Two of these support the pipe in a hand-held rotary cutter while the tool is swung round it. What the roller must do:

- turn freely on a fixed, hardened 5 mm pin;
- fit between two cheeks, centred on the plane of the cut: 24 mm apart at the lower roller's pin, and 26.4 mm at the upper one's, as each cheek leans outward by 0.7° toward the top; the upper roller has a washer 1 mm thick and 10 mm across at each end;
- carry pipe of 90 to 160 mm outside diameter, with up to 1.43 kN on each roller;
- clear a raised lip on the pipe, 2.5 mm high and 3 mm wide, whose middle lies 5 mm to one side of the cut;
- leave no marks on soft plastic, and stand wet and grit with a little grease.

16,000 are needed a year.

The drag on the pipe falls with the ratio of pin to roller, so I make the roller 24 mm in diameter on its 5 mm pin: friction in the bore reaches the pipe at about a fifth. A length of 23.3 mm leaves 0.4 mm of end play at the lower roller, whose bottom rim meets the leaning cheeks first, and 0.9 mm at the upper, and the bore is 5.1 mm.

The lip needs its own room. A groove 5 mm wide and 3 mm deep starts 4 mm from one end, which puts its middle 5.15 mm from the roller's middle. The spare width covers the end play. The pipe still rests on a land at each side of the groove.

It is turned from free-cutting steel in one chucking, so bore and outside run true to each other. All four outer edges have 0.5 mm chamfers, because a sharp one would score the pipe. Nickel plating keeps off rust.

The part in CadQuery (millimetres):

```python
"""Roller, its axis along z and one end at z = 0; its middle, on the plane of the cut, is at z = 11.65."""

import cadquery as cq

ROLLER_D, ROLLER_L, ROLLER_BORE, ROLLER_EDGE = 24, 23.3, 5.1, 0.5
FLARE_AT, FLARE_W, FLARE_D = 4, 5, 18  # groove: start, from the end at z = 0, width and floor diameter

groove = (
    cq.Workplane("XY", origin=(0, 0, FLARE_AT))
    .circle(ROLLER_D / 2 + 1)
    .circle(FLARE_D / 2)
    .extrude(FLARE_W)
)

result = (
    cq.Workplane("XY")
    .circle(ROLLER_D / 2)
    .extrude(ROLLER_L)
    .cut(groove)
    .edges("%CIRCLE")
    .edges(cq.selectors.RadiusNthSelector(-1))
    .chamfer(ROLLER_EDGE)
    .faces(">Z")
    .workplane(origin=(0, 0, 0))
    .hole(ROLLER_BORE)
)
```
